Twelve coils of a three-phase servo motor need a common star point. This conductor provides it, lying in a plastic ring behind the winding.

Take the groove's floor and the motor axis as datum. The groove is 1 mm wide and 2.4 mm deep, with its middle at radius 44 mm. A 0.5 mm coil wire arrives from inside, 3.2 mm above the floor, at −3.5° and every 30° after that. All are soldered. At other angles, phase wires up to 1.25 mm thick cross the groove at the same height and must not touch this part.

Neighbouring coils belong to phases U, V and W in turn. Each carries 1.6 A rated and 3.2 A peak. Resin later fills everything to 5 mm above the floor, but only to 3 mm in a 12.5 mm wide channel that takes the motor's power leads across the ring at 15°. The winding reaches 127 °C. Yearly need: 10,000.

A strip set on edge fits a narrow groove and can still be rolled to its radius. I blank it from 0.8 mm copper with its solder tabs, then roll it to 44 mm.

Between tabs the strip is 1.8 mm high. A 1.25 mm wire crossing at 3.2 mm has its underside at 2.6 mm, so some 0.8 mm stays between them. Twelve tabs, 2.4 mm wide, rise to 4 mm. Each coil end meets its tab 0.8 mm below the top, and 1 mm of resin covers them. No tab stands in the channel, where 1.2 mm of resin covers the strip.

The currents of three neighbouring coils cancel, so no stretch carries more than one coil's 3.2 A. In 0.8 × 1.8 = 1.44 mm² that is 2.2 A/mm² at peak.

The strip spans 336° and stays open between the last tab and the first. Nothing has to cross that gap, and an open strip needs no closing joint.

The model, in build123d:

```python
"""Star link."""

from math import cos, degrees, radians, sin
from build123d import *

TEETH = 12
TOOTH_PITCH = 360 / TEETH
LINK_T, LINK_H, TAB_W, TAB_H, TAB_OFFSET = 0.8, 1.8, 2.4, 2.2, 3.5
LINK_R = {"N": 44, "U": 46.5, "V": 49, "W": 51.5}
HEADER_TURN = 1.5 * TOOTH_PITCH
LEAD_TAB = {"U": HEADER_TURN - 6, "V": HEADER_TURN, "W": HEADER_TURN + 6}


def polar(r, angle):
    return r * cos(radians(angle)), r * sin(radians(angle))


def level(z):
    return Plane.XY.offset(z)


def sector(inner, outer, start, end, plane=Plane.XY):
    with BuildSketch(plane) as sketch:
        with BuildLine():
            for r in (inner, outer):
                CenterArc((0, 0), r, start, end - start)
            for angle in (start, end):
                Line(polar(inner, angle), polar(outer, angle))
        make_face()
    return sketch.sketch


def link_tabs(name):
    """Angles of the tabs. "N" is this part, with one for each coil end; "U", "V" and "W" are the phases' own conductors, which are not built here."""
    if name == "N":
        return [k * TOOTH_PITCH - TAB_OFFSET for k in range(TEETH)]
    return sorted([LEAD_TAB[name], *(k * TOOTH_PITCH + TAB_OFFSET for k in range("UVW".index(name), TEETH, 3))])


name = "N"

r, tabs = LINK_R[name], link_tabs(name)
tab = degrees(TAB_W / r)
with BuildPart() as part:
    extrude(sector(r - LINK_T / 2, r + LINK_T / 2, tabs[0] - tab, tabs[-1] + tab), LINK_H, dir=(0, 0, 1))
    for angle in tabs:
        extrude(sector(r - LINK_T / 2, r + LINK_T / 2, angle - tab / 2, angle + tab / 2, level(LINK_H)), TAB_H, dir=(0, 0, 1))

result = part.part
```
